A protective ring stands round the top of the sonar head of a small underwater ROV, and three of these posts hold it up from a rigid foam float, in sea water. Each stands in a blind 10.2 mm bore whose floor is 69 mm below the ring's underside; the foam's surface is 31 mm below the ring at two posts and about 41 mm at the front one. A stainless steel M5 x 20 screw comes down through the 10 mm ring and a 1.2 mm washer, a 100 N sideways knock on the ring is shared by the three posts, and 120 are needed a year.

A third of the knock is 33 N. At the front post it acts 41 mm above the foam, which makes 1.35 N m. A 10 mm round bar then bends at about 14 MPa, which is little for 6061-T6. The foam is the weaker partner, so the post uses the full depth of its bore and the full 10 mm of width to spread its pressure.

The bar is stock diameter and needs no turning along its length. Both ends are faced in a collet to 69 mm and get a 0.5 mm chamfer, which helps the post into its bore. The 0.1 mm gap all round leaves room for glue.

The top has an M5 thread 12 mm deep. The screw reaches 8.8 mm into it, so it cannot bottom. Aluminium keeps weight low this high on the vehicle, and anodising protects its outside from the sea. In the thread the stainless screw rubs through that coat, and sea water would then eat the aluminium and seize the screw, so the thread is filled with waterproof grease, free of copper and graphite, before the screw goes in.

The model, in CadQuery:

```python
"""Guard post. z runs up from its foot on the bore's floor to the ring's underside; POST_Z and GUARD_Z are the heights of these two in the vehicle."""

import cadquery as cq

PITCH = {2: 0.4, 3: 0.5, 4: 0.7, 5: 0.8, 6: 1.0}
POST_D = 10
POST_Z = 336
GUARD_Z = 405


def slug(d, length, edge):
    """A cylinder with chamfered ends."""
    return cq.Workplane("XY").circle(d / 2).extrude(length).edges("%CIRCLE").chamfer(edge)


def tapped(body, d, depth):
    """A blind thread with its core hole, in the middle of the body's top."""
    body = body.faces(">Z").workplane().hole(d, depth)
    return body.faces(">Z").workplane().hole(d - PITCH[d], depth + 3 * PITCH[d])


post = slug(POST_D, GUARD_Z - POST_Z, 0.5)
post = tapped(post, 5, 12)

result = post
```
